Five power devices and a temperature sensor are screwed to the flat face of an aluminium heat sink, 116 mm long, and this part must insulate them from it at 400 V while passing 50 W of heat. Measured from the sink's left end and from the circuit board's top, the M3 screws sit at 17, 43, 61, 75, 89 and 107 mm, all at height 18; the sink's face runs from height 1 to 31.9. The first device is 30 wide, from height 7 to 27, and gives off 22 W; the others are up to 15.9 wide, lie between heights 3.5 and 24.2, and give off up to 9 W each. Yearly need: 50,000 sets.

Heat has to cross an insulator, so its conductivity and thickness settle the choice. Ceramic-filled silicone on glass cloth conducts 2 W/mK and yields enough to fill small gaps under the screws' pressure. At 0.5 mm, the largest device loses 22 × 0.0005 / (2 × 0.030 × 0.020) = 9 K across it. A 9 W device loses about 7 K.

One strip serves all six devices, so there is one piece to place instead of six, and no joint between neighbours. It covers the sink's whole length and heights 1 to 30, which is 3 mm above the tallest device. Six holes of 3.2 mm let the screws through and locate the strip. The outline is a rectangle with 1 mm corners, which a steel-rule die cuts in one stroke.

The model, in CadQuery:

```python
"""Mains pad."""

import cadquery as cq

SINK_LIFT = 1
DEVICE_Z = 18
DEVICE_PITCH = 18
PAD_T = 0.5
BRIDGE = (30, 4.6, 7, 27)
MAINS_BAYS = [34, DEVICE_PITCH, DEVICE_PITCH, 10, DEVICE_PITCH, DEVICE_PITCH]
MAINS_SINK_L = sum(MAINS_BAYS)
MAINS_SEATS = [sum(MAINS_BAYS[:k]) + bay / 2 for k, bay in enumerate(MAINS_BAYS)]

length = MAINS_SINK_L
seats = MAINS_SEATS
top = BRIDGE[3] + 3

holes = (
    cq.Workplane("XZ")
    .pushPoints([(x, DEVICE_Z) for x in seats])
    .circle(1.6)
    .extrude(PAD_T)
)

pad = (
    cq.Workplane("XZ")
    .center(length / 2, (SINK_LIFT + top) / 2)
    .rect(length, top - SINK_LIFT)
    .extrude(PAD_T)
    .edges("|Y")
    .fillet(1)
    .cut(holes)
)

result = pad
```
